Four M5 x 16 screws hold an antenna's mount to the 4 mm ASA deck of an unattended boat, and each needs something under the deck to grip. Each screw comes from above through a foot 5 mm thick and a 5.5 mm hole in the deck, and there is no reaching underneath once the boat is closed. A sea under the antenna can pull about 100 N on each screw. No water may get past the thread into the hull, and 400 pieces are needed a year.

A nut would need a hand below the deck, and an open thread would let water through, so this is a blind boss bonded under the deck. It is ASA like the deck: the same adhesive suits both, and they grow equally in the sun.

The screw passes 5 mm of foot and 4 mm of deck, which leaves 7 mm of thread. A hole 6 mm wide and 8 mm deep takes a melted-in stainless insert 7 mm long. The pad is 10 mm thick, so 2 mm of solid plastic closes the bottom.

At 32 mm diameter the bonded ring covers 776 mm², and 100 N puts only 0.13 MPa on it. A plain disc can go on at any angle. It is faced, drilled and parted from rod in one chucking. The hole is drilled short and finished with a flat-ended cutter: at full depth a common drill's point would run 1.8 mm deeper and leave only 0.2 mm of the bottom.

CAD program (build123d, mm):

```python
"""Backing pad."""

from functools import cache
from build123d import *

RING_T = 10
INSERT_HOLE = 8
PAD_D = 32


def half_section(corners):
    """The half section of a turned piece from its corners: diameter, z, and a chamfer or, if negative, a radius."""
    with BuildSketch() as half:
        Polygon(*[(c[0] / 2, c[1]) for c in corners], align=None)
        for d, z, edge in (c for c in corners if len(c) == 3):
            corner = half.vertices().sort_by_distance((d / 2, z, 0))[0]
            chamfer(corner, edge) if edge > 0 else fillet(corner, -edge)
    return half.sketch


def spin(corners):
    revolve(Plane.XZ * half_section(corners), Axis.Z)


def turned(corners):
    with BuildPart() as piece:
        spin(corners)
    return piece.part


BACKING_PAD = [(0, -RING_T), (PAD_D, -RING_T), (PAD_D, 0), (6, 0), (6, -INSERT_HOLE), (0, -INSERT_HOLE)]


@cache
def make_backing_pad():
    return turned(BACKING_PAD)


result = make_backing_pad()
```
